Fitters check two toothed belts through a hatch on top of a robot's arm housing. Between checks the hatch must be closed against coolant spray and dust (IP65). Design its lid. Sizes are along and across the arm, from the hatch's centre.

- The opening is 40 × 72 mm, in a milled flat.
- Four M4 threads, 9 mm deep, at (±25.5, ±38).
- The flat ends 33 mm in front of the centre, at a raised boss, 32 mm behind it, and some 47 mm to each side.
- A closed-cell foam gasket, 1.2 mm thick, lies under the lid. A washer 0.8 mm thick at each screw sets the gap.
- The lid must press the foam evenly between screws 76 mm apart, and bear a knock from a tool.
- It is seen, and should match the arm's paint.
- 1,500 a year.

The washers decide how far the foam is squeezed, by a third, so the lid's task is to stay flat between them. A 3 mm plate of DC01 does that over 76 mm without a rim or ribs, and a dropped spanner does not dent it through. A thinner pressed lid would need a tool to form its stiffening, which this number does not call for.

It is cut by laser and powder-coated to match the arm.

The outline is the four screw points with a 6.5 mm radius round each: 64 × 89 mm. The front edge thus stays 1 mm short of the boss. Over the opening's edges the lid laps 12 mm at front and rear and 8.5 mm at the sides, which is the foam's width.

The holes are plain, 4.5 mm, so the lid can shift a little to meet the threads.

The model, in FreeCAD:

```python
"""Belt cover."""

import FreeCAD as App
import Part
from FreeCAD import Vector


def corners(x, y):
    return [(x, y), (-x, y), (-x, -y), (x, -y)]


CLEARANCE = {3: 3.4, 4: 4.5, 5: 5.5, 6: 6.6, 8: 9, 10: 11, 12: 13.5, 20: 22}
HATCH_SCREWS = corners(25.5, 38)
HATCH_EDGE = 6.5
HATCH_COVER = 3


def plate(points, edge, d, thickness):
    """A flat plate with rounded corners round the points, with round holes of diameter d at them."""
    x, y = points[0][0] + edge, points[0][1] + edge
    piece = Part.makeBox(2 * x, 2 * y, thickness, Vector(-x, -y, 0))
    upright = [e for e in piece.Edges if abs(e.CenterOfMass.z - thickness / 2) < 1e-6]
    piece = piece.makeFillet(edge, upright)
    holes = [Part.makeCylinder(d / 2, thickness + 2, Vector(u, v, -1)) for u, v in points]
    return piece.cut(holes)


result = plate(HATCH_SCREWS, HATCH_EDGE, CLEARANCE[4], HATCH_COVER)
Part.show(result)
```
